A solvent waste cap has a PTFE insert that holds the tubes and stands still while this threaded ring is turned by hand round it. Heights are from the top face of the insert's flange.

- Bottle: GL45 neck to DIN 168-1, 44.3 to 45 mm over the thread, 4 mm pitch. When tight, its rim is at -5.5 mm and its shoulder at -29.5 mm, which the ring mustn't touch.
- Insert: flange 42 mm across, its top edge chamfered by 0.4 mm; journal 33.2 mm, up to +2.8 mm; then a bead of 34.2 mm, 0.7 mm high, tapering to a 33 mm body.
- The insert goes in once, from below, then stays captive and turns freely with 0.1 to 0.5 mm of end play.
- Torque up to 3 N m, which presses the flange with about 430 N.
- Acetonitrile and methanol splashes; washing at 95 °C.
- At most 60 mm across.
- 5,000 a year.

Polypropylene stands the splashes and the washer, and gives enough to snap over the bead. It is injection moulded on an unscrewing core, so the 45.3 mm thread bore runs right out to the ceiling.

The shoulder is 2.5 mm thick, which leaves 0.3 mm of end play under the bead. Its opening of 33.5 mm clears the journal by 0.15 mm a side and catches the bead by 0.35 mm. A slow ramp from 34.3 mm leads the soft bead in. The flange bears on about 410 mm², so 430 N gives 1 MPa.

The mouth lies 25 mm below the ceiling, 4.5 mm clear of the bottle's shoulder. Twelve facets with a rib 0.3 mm proud on each corner give the hand its grip, above a plain band of 54 mm. The outside has 1 degree of draft. The wall is thinnest, about 1.7 mm, on the flats right above the band.

CAD program (FreeCAD, mm):

```python
"""Collar. Its mouth is at z = 0; the top face of the insert's flange, the brief's datum, bears on the ceiling at z = 25."""

import FreeCAD as App
import Part
from FreeCAD import Vector
import math

COLLAR_H = 27.5
BAND_D, BAND_H, BAND_DRAFT = 54, 5, 1
FACETS, FACET_DRAFT = 12, 1
CORNERS_D = 51  # across the corners, at the top
TOP_EDGE_R = 0.2
RIB_ROOT_W, RIB_PROUD, RIB_DROP, RIB_FLANK = 1.4, 0.3, 0.3, 55
SHOULDER_T, SHOULDER_R = 2.5, 0.6
OPENING_D, OPENING_LEAD, OPENING_RAMP = 33.5, 0.4, 12  # a slow ramp that spares the soft bead
GL45_D = 45.3
GL45_FROM = 6  # it runs from here right out to the ceiling, so that the core unscrews
MOUTH_D, MOUTH_H, MOUTH_LEAD = 47.4, 4, 0.6
DRAFT = 0.5  # of the opening
CEILING_Z = COLLAR_H - SHOULDER_T
ORIGIN, AXIS_Y, AXIS_Z = Vector(0, 0, 0), Vector(0, 1, 0), Vector(0, 0, 1)


def slope(angle):
    return math.tan(math.radians(angle))


corner_top = CORNERS_D / 2
corner_foot = corner_top + (COLLAR_H - BAND_H) * slope(FACET_DRAFT)

sections = []
for height, corner in ((BAND_H, corner_foot), (COLLAR_H - RIB_DROP, corner_top)):
    root = RIB_ROOT_W / 2
    crest = root - 2 * RIB_PROUD / slope(RIB_FLANK)
    points = [
        Vector(-root, corner - RIB_PROUD, height),
        Vector(root, corner - RIB_PROUD, height),
        Vector(crest, corner + RIB_PROUD, height),
        Vector(-crest, corner + RIB_PROUD, height),
    ]
    sections.append(Part.makePolygon(points + points[:1]))
rib = Part.makeLoft(sections, True)

# Band, faceted grip and corner ribs
band = Part.makeCone(BAND_D / 2, BAND_D / 2 - BAND_H * slope(BAND_DRAFT), BAND_H)

# Each flat is cut by a block that leans inwards by the draft
flat_foot = corner_foot * math.cos(math.pi / FACETS)
block = Part.makeBox(BAND_D, BAND_D, 2 * COLLAR_H, Vector(0, -BAND_D / 2, -COLLAR_H))
block.rotate(ORIGIN, AXIS_Y, -FACET_DRAFT)
block.translate(Vector(flat_foot, 0, BAND_H))
grip = Part.makeCylinder(BAND_D / 2, COLLAR_H - BAND_H, Vector(0, 0, BAND_H))
for i in range(FACETS):
    grip = grip.cut(block.rotated(ORIGIN, AXIS_Z, 360 / FACETS * (i + 0.5)))
grip = grip.removeSplitter()
top_edges = [e for e in grip.Edges if e.CenterOfMass.z > COLLAR_H - 0.01]
grip = grip.makeFillet(TOP_EDGE_R, top_edges)

ribs = [rib.rotated(ORIGIN, AXIS_Z, 360 / FACETS * i) for i in range(FACETS)]
collar = band.fuse(grip).removeSplitter()
collar = collar.multiFuse(ribs).removeSplitter()

# Mouth, thread, thrust face, and the opening with its lead-in for the bead
shoulder_x = GL45_D / 2 - SHOULDER_R
shoulder_z = CEILING_Z - SHOULDER_R
shoulder_start = Vector(GL45_D / 2, 0, shoulder_z)
shoulder_mid = Vector(shoulder_x + SHOULDER_R * math.sqrt(0.5), 0, shoulder_z + SHOULDER_R * math.sqrt(0.5))
shoulder_end = Vector(shoulder_x, 0, CEILING_Z)
below = Part.makePolygon([
    Vector(0, 0, 0),
    Vector(MOUTH_D / 2 + MOUTH_LEAD, 0, 0),
    Vector(MOUTH_D / 2, 0, MOUTH_LEAD),
    Vector(MOUTH_D / 2 - MOUTH_H * slope(BAND_DRAFT), 0, MOUTH_H),
    Vector(GL45_D / 2, 0, GL45_FROM),
    shoulder_start,
])
shoulder = Part.Arc(shoulder_start, shoulder_mid, shoulder_end).toShape()
above = Part.makePolygon([
    shoulder_end,
    Vector(OPENING_D / 2 + OPENING_LEAD, 0, CEILING_Z),
    Vector(OPENING_D / 2 + SHOULDER_T * slope(DRAFT), 0, CEILING_Z + OPENING_LEAD / slope(OPENING_RAMP)),
    Vector(OPENING_D / 2, 0, COLLAR_H),
    Vector(0, 0, COLLAR_H),
    Vector(0, 0, 0),
])
profile = Part.Wire(below.Edges + [shoulder] + above.Edges)
room = Part.Face(profile).revolve(ORIGIN, AXIS_Z, 360)
collar = collar.cut(room).removeSplitter()

result = collar
Part.show(result)
```
